A prosthetic knee needs a definite end to its bending, at 130°, before the socket strikes the calf. There, two flat lever ears come down parallel to a machined seat on the frame. Measured from the knee axis, the ears' faces lie 14 mm away and the seat 16.5 mm; contact is centred 16 mm along the lever. The ears reach from 6.1 to 17 mm either side of the middle, and the space between them is free near the seat. Allow for 50 N m when someone drops back onto the bent knee. Fitters will change the part to limit the bend for some wearers. Output is 4,000 knees a year with one each.

At 50 N m and 16 mm the ears press with 3.1 kN. A soft pad would give and let the socket reach the calf, while bare metal would clack and mark the lever. Acetal is hard enough and quiet.

The plate is 32 mm wide and 10 mm high, so both ears land on it over about 195 mm² in all. That is 16 MPa, which acetal takes without lasting dents. Its 2.5 mm thickness fills the space between seat and ears at 130°.

A single 3.2 mm hole in the middle takes an M3 screw, whose head stands between the ears. That one screw frees the plate. For a shorter bend, a thicker flat plate will not do: the ears would strike its edge nearest the knee axis about 5.5° sooner for 1 mm, and press on that line with 5.2 kN, as it then lies only 9.7 mm along them. The plate must be a wedge, which the ears still meet flat. Its face slopes by the angle taken off the bend, with the thick end away from the axis, and still lies 14 mm from the axis, measured square to the face. For 3.6° less bend it is 1 mm thicker in the middle, for 7.2° 1.9 mm. The screw's head is let in level, 2.5 mm above the back, so that the same screw serves.

It is injection moulded, parted at its flat back, with 1° of draft.

The model, in OpenSCAD:

```openscad
// Flexion stop. A hard plate that both ears of the lever meet flat; its screw lies between them. A thicker wedge shortens the bend.
//
// The origin is the middle of the plate's back, on the seat: 16.5 mm from the knee axis and 16 mm along the lever.
// x points along the lever toward the axis, y across the knee and z toward the ears.

$fn = 96;

STOP_W = 32;
STOP_H = 10;
STOP_T = 2.5;
CORNER_R = 1.5;
TAPER = 1;
BORE_D = 3.2;
eps = 0.01;

module plate() {
    hull()
        for (x = [-1, 1], y = [-1, 1])
            translate([x * (STOP_H / 2 - CORNER_R), y * (STOP_W / 2 - CORNER_R), 0])
                cylinder(h = STOP_T, r1 = CORNER_R, r2 = CORNER_R - STOP_T * tan(TAPER));
}

difference() {
    plate();
    translate([0, 0, -eps])
        cylinder(h = STOP_T + 2 * eps, d = BORE_D);
}
```
